This piece joins a horn antenna to the double-shaft servo that tilts it by 21 degrees under a drone's nose. With the tilt axis as datum, the servo's two 20 mm discs face outward at y = ±23, each with four M2 threads on a 14 mm circle; the servo's mount between them reaches y = ±21. The horn's back stands at x = 33, centred at z = -44, with four M3 threads on a 20 mm square. At rest a fixed rubber stop bears on this piece from behind, at y = 20, z = -44. The servo stalls at 3.4 N m, and a landing presses 122 N on the stop. Build for outdoor use, 150 a year.

Two parallel discs and a flat face ahead of them call for a U. I cut it from 2 mm 5052-H32 and bend it twice, with 46 mm between the cheeks so that they lie on the discs and clear the servo's mount by 2 mm.

The cheeks are short ears, 22 high, round the axis. Below them the web hangs down to z = -66 for the horn, and keeps 12 mm flanges along both sides. These take the stop: 122 N, answered at the axis 44 mm above, would put at most 112 MPa into one flange alone, which this alloy bears.

Each cheek has eight M2 holes for four screws, so the horn can be set on the servo in steps of 45 degrees. The web has four 3.4 mm holes for the horn and one of 2.5 mm above them.

The part in build123d (millimetres):

```python
"""Horn bracket. Its origin lies on the tilt axis."""

from math import cos, radians, sin
from build123d import *

CUT, KEEP = Mode.SUBTRACT, Mode.INTERSECT
SIDES = (1, -1)
M2_FREE = 2.4
M3_FREE = 3.4
DISC_PCD = 14
SHEET_T = 2
BEND_R = 2
BRACKET_X, BRACKET_HALF, BRACKET_EAR, BRACKET_FLANGE, BRACKET_DROP = 33, 23, 11, 12, 66
HORN_Z = -44
FEED_BOLTS = 20


def both(*points):
    """Each point and its mirror image across the centre line."""
    return [(x, side * y) for x, y in points for side in SIDES]


def grid(dx, dy, x=0):
    return both((x - dx / 2, dy / 2), (x + dx / 2, dy / 2))


def ring(d, count, start=0):
    return [(d / 2 * cos(a), d / 2 * sin(a)) for a in (radians(start + k * 360 / count) for k in range(count))]


def about(size, middle=0):
    return middle - size / 2, middle + size / 2


def outline(corners, radius=0):
    """A sketch through corners (u, v) or (u, v, radius)."""
    with BuildSketch() as sketch:
        Polygon(*[c[:2] for c in corners], align=None)
        for c in corners:
            if r := c[2] if len(c) > 2 else radius:
                fillet(sketch.vertices().sort_by_distance((*c[:2], 0))[0], r)
    return sketch.sketch


def prism(axis, sketch, span, mode=Mode.ADD):
    """Extrudes a sketch over a span of x (sketch in y, z), y (in x, z) or z (in x, y)."""
    low, high = sorted(span)
    plane = {"x": Plane.YZ.offset(low), "y": Plane.XZ.offset(-high), "z": Plane.XY.offset(low)}[axis]
    extrude(plane * sketch, high - low, dir=plane.z_dir, mode=mode)


def circles(d, points):
    with BuildSketch() as sketch:
        with Locations(*points):
            Circle(d / 2)
    return sketch.sketch


def rounds(axis, d, points, span, mode=Mode.ADD):
    """Round bosses along an axis."""
    prism(axis, circles(d, points), span, mode)


def holes(axis, d, points, span):
    rounds(axis, d, points, span, CUT)


def channel(half, web, legs):
    """The section of a bent U, across and along its legs: half its inside width, its web's outside, its legs' end."""
    out, inside = half + SHEET_T, web - SHEET_T
    return [(-out, legs), (-out, web, BEND_R + SHEET_T), (out, web, BEND_R + SHEET_T), (out, legs), (half, legs), (half, inside, BEND_R), (-half, inside, BEND_R), (-half, legs)]


BRACKET_CHEEK = [(BRACKET_X, BRACKET_EAR), (-BRACKET_EAR, BRACKET_EAR, 10), (-BRACKET_EAR, -BRACKET_EAR, 10), (BRACKET_X - BRACKET_FLANGE, -BRACKET_EAR, 2),
                 (BRACKET_X - BRACKET_FLANGE, -BRACKET_DROP, 2), (BRACKET_X, -BRACKET_DROP)]
BRACKET_CHEEK_HOLES = [(M2_FREE, p) for p in ring(DISC_PCD, 8)] + [(4, (0, 0))]
BRACKET_WEB_HOLES = [(M3_FREE, (y, HORN_Z + z)) for y, z in grid(FEED_BOLTS, FEED_BOLTS)] + [(2.5, (0, 2))]

with BuildPart() as piece:
    prism("z", outline([(x, y, *r) for y, x, *r in channel(BRACKET_HALF, BRACKET_X, -BRACKET_EAR)]), (-BRACKET_DROP, BRACKET_EAR))
    prism("y", outline(BRACKET_CHEEK), about(4 * BRACKET_HALF), KEEP)
    for d, point in BRACKET_CHEEK_HOLES:
        holes("y", d, [point], about(4 * BRACKET_HALF))
    for d, point in BRACKET_WEB_HOLES:
        holes("x", d, [point], (0, BRACKET_X))

result = piece.part
```
